The water hose of a washing drone hangs from the rear of its right skid. Design the piece that holds it there.

The skid is an 18 mm tube that runs fore and aft. The hose, 10 mm across, runs beside it with its axis 22 mm from the skid's, outboard and 25 degrees above level. Just behind this piece the hose bends down, at a radius of 35 mm, and hangs to the ground: 16 N with its water. A sleeve crimped on the hose, 14 mm across and 10 mm long, is to rest against the front face and take the pull.

The operator puts the hose in and takes it out by hand, from above, without opening anything. Along the skid there is room for 30 mm. It gets wet and muddy, from -20 to 50 °C, and is painted in the machine's colour. Make it for 100 machines a year, one on each.

The hose should go in by hand, so the clip is a springy open ring with its mouth upward. At the rear the hose's weight pulls it into the closed side. At the front the same weight levers it up toward the mouth, so a second open ring holds the sleeve down there.

It is one piece of printed PA12, 29 mm long, then painted with its seats masked. PA12 is tough enough for lips that snap, and a mould wouldn't pay at 100 a year.

A closed ring, 18.4 mm inside and 1.8 mm thick, is glued round the skid. A web 10 mm wide joins it to the hose's ring, which has a bore of 10.1 mm. The mouth is 8.8 mm wide, so the hose is pinched by 0.6 mm a side as it passes, and the lips flare to 11.6 mm to guide it in.

The 14 mm sleeve can't follow the hose through the bore, so it stops on the front face. At the rear the bore widens to 12 mm over the last 5 mm, to spare the hose a sharp edge where it bends down.

By itself the springy ring, 20 mm long, doesn't hold the hose's front end. The weight hangs about 35 mm behind the rear face and tips the hose over that edge, so the front end pushes up into the mouth with 16 x 35 / 20 = 28 N. The free lip gives about 1 mm at 25 N, and lets the hose out at some 27 N if it is drawn evenly. Against tipping that is 27 x 10 = 270 N mm, where 16 x 35 = 560 are needed. So the clip has a second open ring ahead of its front face, 8 mm long and 4 mm thick, that lies round the sleeve with 0.3 mm to spare. It grows from the web alone, and a gap of 1 mm keeps it clear of the free lip. Its mouth, also upward, is 11 mm wide, which lets the hose through but not the 14 mm sleeve. There the sleeve pushes up with 16 x 35 / 25 = 22 N, which spread the ring by about 0.6 mm, where the sleeve needs 3 mm to get out. The hose goes in a little over 9 mm too far forward and is drawn back until the sleeve lies in that ring. To take it out, the operator pushes it forward again and lifts it.

The model, in CadQuery:

```python
"""Hose clip. The hose snaps in from above, and hangs by its stop sleeve on the clip's front face.
A second open ring, the catch, lies round the sleeve and keeps the hose's front end down.

The origin is on the skid's axis, midway along the skid's ring. z runs rearward and y outboard to the hose's axis, 25 degrees above level.
The mouth opens toward -x, which is up on the machine, leaning 25 degrees inboard.
"""

import cadquery as cq

WALL = 2  # what the rings add to the radii of skid and hose
SEAT_PLAY = 0.4  # on the diameter of bonded seats in nylon
SKID_D = 18
SUPPLY_D = 10
HOSE_OUT = 22
CLIP_W = 20
CLIP_BARB = 0.6
CLIP_LIP = 7.5
CLIP_FLARE = 5
SUPPLY_FERRULE = 14  # the hose's stop sleeve
CATCH_PLAY = 0.3  # on the sleeve's radius
CATCH_T = 4
CATCH_L = 8
CATCH_GAP = 1  # keeps the catch clear of the free lip
CATCH_MOUTH = 11  # lets the hose through, but not its sleeve

mouth = SUPPLY_D / 2 - CLIP_BARB
catch_r = SUPPLY_FERRULE / 2 + CATCH_PLAY

profile = (
    cq.Sketch()
    .circle(SKID_D / 2 + WALL)
    .push([(0, HOSE_OUT / 2)])
    .rect(SUPPLY_D, HOSE_OUT)
    .reset()
    .push([(0, HOSE_OUT)])
    .circle(SUPPLY_D / 2 + WALL)
    .reset()
    .push([(-CLIP_LIP / 2, HOSE_OUT)])
    .rect(CLIP_LIP, SUPPLY_D + 2 * WALL)
    .reset()
    .push([(0, HOSE_OUT)])
    .circle(SUPPLY_D / 2 + 0.05, mode="s")
    .reset()
    .polygon(
        [
            (0, HOSE_OUT + mouth),
            (-CLIP_LIP / 2, HOSE_OUT + mouth),
            (-CLIP_LIP, HOSE_OUT + mouth + 1.4),
            (-CLIP_LIP, HOSE_OUT - mouth - 1.4),
            (-CLIP_LIP / 2, HOSE_OUT - mouth),
            (0, HOSE_OUT - mouth),
            (0, HOSE_OUT + mouth),
        ],
        mode="s",
    )
    .circle(SKID_D / 2 + SEAT_PLAY / 2, mode="s")
    .clean()
)
clip = cq.Workplane("XY", origin=(0, 0, -CLIP_W / 2)).placeSketch(profile).extrude(CLIP_W)

# where the hose bends down
flare = cq.Solid.makeCone(
    SUPPLY_D / 2,
    SUPPLY_D / 2 + WALL / 2,
    CLIP_FLARE,
    pnt=cq.Vector(0, HOSE_OUT, CLIP_W / 2 - CLIP_FLARE),
    dir=cq.Vector(0, 0, 1),
)

# the web alone leads on to the catch
web = (
    cq.Workplane("XY", origin=(0, HOSE_OUT, -CLIP_W / 2))
    .circle(catch_r + CATCH_T)
    .circle(catch_r)
    .extrude(-CATCH_GAP)
    .intersect(
        cq.Workplane("XY", origin=(0, 0, -CLIP_W / 2 - CATCH_GAP))
        .box(SUPPLY_D, HOSE_OUT, CATCH_GAP, centered=(True, False, False))
    )
)

# the catch
catch = (
    cq.Workplane("XY", origin=(0, HOSE_OUT, -CLIP_W / 2 - CATCH_GAP))
    .circle(catch_r + CATCH_T)
    .circle(catch_r)
    .extrude(-CATCH_L)
    .moveTo(-HOSE_OUT / 2, 0)
    .rect(HOSE_OUT, CATCH_MOUTH)
    .cutBlind(-CATCH_L)
)

result = clip.cut(cq.Workplane(obj=flare)).union(web).union(catch)
```
